This finger-operated lever latches a tap-off box to busbar trunking. Origin: its shaft axis; x outward, y up, in mm. The shaft is 6 mm, with a 2.5 x 12 cross pin.

With the box seated, the trunking's side bulges to x 3 between y -11 and -18 and recedes to x -4 by y -25. Below that a seam stands out to x 3, its underside at y -41. The lever must ride over the bulge, catch the seam and hold 125 N.

It passes the box floor (y -4 to -3) through an opening 15 wide, x -6 to 13.5. A 14 N spring, 7 mm across, pushes up at x -11, y 20.5. The swing is 9 degrees.

The shut lid puts a block at x -23.2, y 68 to 88.5, which must bar release; an unlatched lever must keep the lid from shutting. The side wall is at x 18, the lid's underside at y 88.5. Volume: 8,000 a year.

The nose takes the seam between x -2.5 and 3, directly below the shaft, so the load has almost no lever to turn it open. It sits 0.5 mm under the seam. At full swing it moves out 6.5 mm and clears the bulge by 1.

The neck is 8.2 mm deep and 14 wide, cored to an I-section. Its stress is 125 x 7.7 / 152 + 125 / 85 = 8 MPa, low for glass-filled polyamide. Coring also keeps the walls even for moulding.

A ramp under the nose opens the lever over the bulge. A lug 28 mm below the axis then holds it open until the seam itself takes over, so it can't latch early. The spring turns it shut, and a heel stops it on the floor.

The ribbed tail rises 86 mm. Latched, it stands 0.2 mm from the lid's block and can't be squeezed inward. Unlatched, it leans under the block and stops the lid. The shape is symmetrical along the shaft, so one moulding serves both sides of the box.

The model, in CadQuery:

```python
"""Clamp."""

import cadquery as cq

DRAFT = 0.6
SHEET = 1
WAIST = 68
BOX_Z = 36
GRIP_W = 92
CAP_Z = 6
CLAMP_Y = 72
CLAMP_W = 14
HOOK_PLAY = 0.5
TAIL_H = 86  # so tall that an unlatched clamp stops the lid well short of shut
SHAFT_D, CLAMP_PIN_D, HUB_R, SHANK = 6, 2.5, 6, (3.8, 12)
SHAFT_Z = SHEET + SHAFT_D / 2
CLAMP_SPRING_Y = 61
CLAMP_SPRING_L = 18.5


def rounded(points, r):
    """A polygon with all its corners rounded."""
    return cq.Sketch().polygon([*points, points[0]]).vertices().fillet(r)


def hook(top, core_top):
    """Pivot along z; x points outward and y up. It takes the seam right under the pivot, so that the load can't
    turn it open. Its lug rides on the housing's bead and keeps it open, and the lid with it, until the box is seated."""
    catch, tip = -BOX_Z - SHEET - SHAFT_Z - HOOK_PLAY, WAIST + 1.5 - CLAMP_Y
    (inner, outer), heel = SHANK, SHEET - SHAFT_Z  # the heel stops it on the box floor
    a, b = inner + 2.7, outer - 2.7  # cored out between two flanges
    profile = rounded(
        [(tip, catch), (tip, catch - 2), (6, catch - 11), (outer, catch - 11), (outer, heel), (outer + 4, heel), (outer + 4, 0),
         *top, (-HUB_R, -2), (-3.5, -5.5), (inner, -7), (inner, -22), (-0.3, -26), (-0.3, -30), (inner, -34), (inner, catch)],
        0.6,
    )
    cores = rounded(
        [(a, -23), (2, -28), (a, -33), (a, catch - 2.7), (1, catch - 2.7), (7, catch - 8.3), (b, catch - 8.3), *core_top],
        0.8,
    )
    core = cq.Workplane("XY", origin=(0, 0, -CLAMP_W / 2)).placeSketch(cores).extrude(CLAMP_W / 2 - 1.7, taper=1)
    shaft = cq.Workplane("XY").circle((SHAFT_D + 0.1) / 2).extrude(CLAMP_W / 2, both=True)
    return (
        cq.Workplane("XY")
        .placeSketch(profile)
        .extrude(CLAMP_W / 2, taper=DRAFT)
        .mirror("XY", union=True)
        .cut(core)
        .cut(core.mirror("XY"))
        .cut(shaft)
    )


def pin_hole():
    return (
        cq.Workplane("XY")
        .polyline([(-HUB_R - 1, 0), (HUB_R + 1, 0), (HUB_R + 0.25, CLAMP_PIN_D / 2), (-HUB_R - 1, CLAMP_PIN_D / 2)])
        .close()
        .revolve(360, (0, 0, 0), (1, 0, 0))
    )


def make_clamp():
    """A hook with a deep ribbed tail, which the shut lid's grip block bars."""
    seat, tail = CAP_Z + CLAMP_SPRING_L - SHAFT_Z, GRIP_W / 2 + 3 - CLAMP_Y
    body = hook(
        [(SHANK[1], 0), (8, seat), (tail + 6, TAIL_H), (tail + 2, TAIL_H), (tail, TAIL_H - 6), (tail, 65), (-15.5, seat), (-HUB_R, seat)],
        [(9.3, 0), (5.3, seat - 0.5), (tail + 5, TAIL_H - 4), (tail + 2.7, TAIL_H - 4), (tail + 2.7, 65), (-13, seat + 3), (-3, seat + 3), (-3, 6), (3, 6), (6.5, 2)],
    )
    # spring spigot
    spigot = cq.Workplane("XZ", origin=(CLAMP_SPRING_Y - CLAMP_Y, seat, 0)).circle(2.2).extrude(2.5, both=True)
    return body.union(spigot).cut(pin_hole())


result = make_clamp()
```
